This upright plate is one of two main frame walls of a warehouse robot; 200 are needed a year. Positions are (ahead, up) in mm from the floor under the drive axle. It joins a floor plate at height 29, an outer shelf at 166 and a top plate at 307, with cross plates at -407, -375, -90 and 286, a battery tray at height 89 and a scanner shelf near 143 that tilts 2 degrees nose down. A 25 mm suspension shaft passes at (-165, 78.2). Two lift bearing housings with 55 mm spigots sit at (128, 268) and (-232, 268), each loading the wall with up to 4.4 kN. Each is screwed into the wall by four M4 on a 64 mm circle. A gearbox with an 80 mm pilot and four M8 on a 100 mm circle sits at (-22, 203) and gives up to 210 N m. A motor's round brake, 56 mm across, passes through at (0, 78.2) and moves 9 mm up and down. The motor's power and signal leads pass through ahead of it, out to 84. A front axle, its top at 126, swings across at 323 to 335. Cables cross near both ends. A cable duct on the inner face is screwed into the wall by two M4 at (125, 115) and (225, 115).

One 5 mm S235 plate holds the suspension, the gearbox and both lift shafts, so their distances are set in one piece. Slots take the tabs of the cross plates, shelves and tray, and tabs on the wall's own edges enter the floor and top plates.

The two 55 mm seats are bored, because the housings' spigots carry the load there: 4,400 N / (55 x 4.2 mm) = 19 MPa, counting the wall less its 0.8 mm lead-in. The screws round them only clamp. The 25 mm pivot hole is reamed after welding, in line with the shaft's outer support.

An arch up to height 125 leaves almost 19 mm over the motor's brake, against its 9 mm of travel. The front end becomes a nose above height 134, 8 mm over the axle at rest. Four 40 mm holes pass cables, and a long opening beside the battery lets heat out. The plate is powder-coated with the finished frame, its seats, pivot hole and M4 threads masked.

The model, in CadQuery:

```python
"""Right wall, drawn flat: x is ahead, y up from the floor, z outward from the inner face."""

import math
import cadquery as cq

CLEARANCE = 25  # under the floor plate
WALL_T = 5
PLATE_T = 4
TOP_T = 3
TRAY_T = 6
TAIL_T = 8
FLOOR_TOP = CLEARANCE + PLATE_T
TAIL_X, MID_X, FRONT_X, NOSE_X = -407, -90, 286, 425  # rear faces of the cross plates; tip of the walls
WALL_REAR, WALL_UPPER_REAR, WALL_FRONT, NOSE_Z = -412, -385, 300, 134  # the front axle swings under the walls' noses
SHELF_Z = 166
SHELF_TOP = SHELF_Z + PLATE_T
TOP_Z = 307
TRAY_Z = 89
SCANNER_SHELF_Z = 143
SERVICE_X = -375
TAB, TAB_PLAY, TAB_SHORT = 30, 0.4, 0.5
LEAD = 0.8  # chamfer at the mouth of a seat
FLOOR_TABS, SHELF_TABS, TRAY_TABS, SCANNER_TABS = (-300, -150, 200), (-340, -150, 120, 240), (-340, -120), (330, 390)
CROSS_TABS, TAIL_TABS, SERVICE_TABS, TOP_TABS = (70, 260), (60,), (273,), (-350, 250)
ARCH_X = (-50, 88)
ARCH_TOP = 125
GROMMET_D = 40
WALL_GROMMETS = ((-345, 275), (-295, 275), (235, 205), (235, 255))
VENT_X = (-305, -210)
SCANNER_X = 385
SCANNER_TILT = 2  # degrees, nose down
WHEEL_D = 156.4
AXLE_Z = WHEEL_D / 2
PIVOT_X = -165
PIVOT_D = 25
SWING = 30
ARM = 60
LEVER = 75
CONROD_L = 150
LUG_X, SHAFT_Z = 180, 268
ARM_REACH = ARM * math.cos(math.radians(SWING))
SHAFT_XS = (LUG_X - ARM_REACH, -LUG_X - ARM_REACH)
CRANK_X, CRANK_Z = SHAFT_XS[0] - CONROD_L, SHAFT_Z - LEVER * math.cos(math.radians(SWING))
BOSS_D = 55
BOSS_PCD = 64
GEARBOX_PILOT = 80
GEARBOX_PCD = 100
BAY_DUCT_AT = (175, 115)
BAY_DUCT_SCREWS = (-50, 50)
CLEAR = {3: 3.4, 4: 4.5, 5: 5.5, 6: 6.6, 8: 9}  # clearance holes


def outline(*corners):
    """A plate through corners (x, y) or (x, y, fillet radius)."""
    plate = cq.Workplane("XY").polyline([c[:2] for c in corners]).close().extrude(WALL_T)
    for x, y, *radius in corners:
        if radius:
            plate = plate.edges(cq.selectors.NearestToPointSelector((x, y, WALL_T / 2))).fillet(radius[0])
    return plate


def ring(diameter, count, start=0, centre=(0, 0)):
    angles = [math.radians(start + 360 * k / count) for k in range(count)]
    return [(centre[0] + diameter / 2 * math.cos(a), centre[1] + diameter / 2 * math.sin(a)) for a in angles]


def holes(plate, points, diameter):
    return plate.pushPoints(points).circle(diameter / 2).cutThruAll()


def slots(plate, points, length, width):
    """Openings for the tabs of a plate that is welded in."""
    return plate.pushPoints(points).rect(length + TAB_PLAY, width + TAB_PLAY).cutThruAll()


PIVOT = (PIVOT_X, AXLE_Z)
BOSS_SEATS = [(x, SHAFT_Z) for x in SHAFT_XS]
BOSS_SCREWS = ring(BOSS_PCD, 4, 45)
GEARBOX_SCREWS = ring(GEARBOX_PCD, 4, 0, (CRANK_X, CRANK_Z))

wall = outline(
    (WALL_REAR, FLOOR_TOP), (ARCH_X[0], FLOOR_TOP), (ARCH_X[0], ARCH_TOP, 20), (ARCH_X[1], ARCH_TOP, 20), (ARCH_X[1], FLOOR_TOP), (WALL_FRONT, FLOOR_TOP),
    (WALL_FRONT, NOSE_Z, 10), (NOSE_X, NOSE_Z, 3), (NOSE_X, SHELF_TOP + 6, 3), (WALL_FRONT, SHELF_TOP + 6, 5), (WALL_FRONT, TOP_Z, 3),
    (WALL_UPPER_REAR, TOP_Z, 3), (WALL_UPPER_REAR, SHELF_TOP + 6, 5), (WALL_REAR, SHELF_TOP + 6, 3),
)

floor_tabs = cq.Workplane("XY").pushPoints([(x, FLOOR_TOP) for x in FLOOR_TABS]).rect(TAB, 2 * (PLATE_T - TAB_SHORT)).extrude(WALL_T)
# key the top plate against the lift's side forces
top_tabs = cq.Workplane("XY").pushPoints([(x, TOP_Z) for x in TOP_TABS]).rect(TAB - TAB_PLAY, 2 * (TOP_T - TAB_SHORT)).extrude(WALL_T)
wall = wall.union(floor_tabs).union(top_tabs)

for tabs, z, t in ((SHELF_TABS, SHELF_Z, PLATE_T), (TRAY_TABS, TRAY_Z, TRAY_T)):
    wall = slots(wall, [(x, z + t / 2) for x in tabs], TAB, t)
scanner_slots = (
    cq.Workplane("XY", origin=(SCANNER_X, SCANNER_SHELF_Z, 0))
    .transformed(rotate=(0, 0, -SCANNER_TILT))
    .pushPoints([(x - SCANNER_X, PLATE_T / 2) for x in SCANNER_TABS])
    .rect(TAB + TAB_PLAY, PLATE_T + TAB_PLAY)
    .extrude(WALL_T)
)
wall = wall.cut(scanner_slots)
for tabs, x, t in ((CROSS_TABS, MID_X, WALL_T), (CROSS_TABS, FRONT_X, WALL_T), (TAIL_TABS, TAIL_X, TAIL_T), (SERVICE_TABS, SERVICE_X, PLATE_T)):
    wall = slots(wall, [(x + t / 2, z) for z in tabs], t, TAB)

wall = holes(wall, [PIVOT], PIVOT_D)  # H7, reamed in one pass with the shaft's outer support
wall = holes(wall, BOSS_SEATS, BOSS_D)  # H7, bored: the bosses' spigots carry the lift's load
wall = holes(wall, [(x + u, SHAFT_Z + v) for x in SHAFT_XS for u, v in BOSS_SCREWS] + [(BAY_DUCT_AT[0] + x, BAY_DUCT_AT[1]) for x in BAY_DUCT_SCREWS], 4)
wall = holes(wall, WALL_GROMMETS, GROMMET_D)

# lets the battery's heat out
vent = (
    cq.Workplane("XY")
    .center(sum(VENT_X) / 2, (TRAY_Z + SHELF_Z) / 2)
    .rect(VENT_X[1] - VENT_X[0], SHELF_Z - TRAY_Z - 40)
    .extrude(WALL_T)
    .edges("|Z")
    .fillet(12)
)
wall = wall.cut(vent)

wall = holes(wall, [(CRANK_X, CRANK_Z)], GEARBOX_PILOT + TAB_PLAY)
wall = holes(wall, GEARBOX_SCREWS, CLEAR[8])

# mouths of the pivot's and the bosses' seats
wall = (
    wall.faces(">Z")
    .edges("%CIRCLE")
    .filter(lambda e: round(2 * e.radius(), 3) in (PIVOT_D, BOSS_D))
    .chamfer(LEAD)
)

result = wall
```
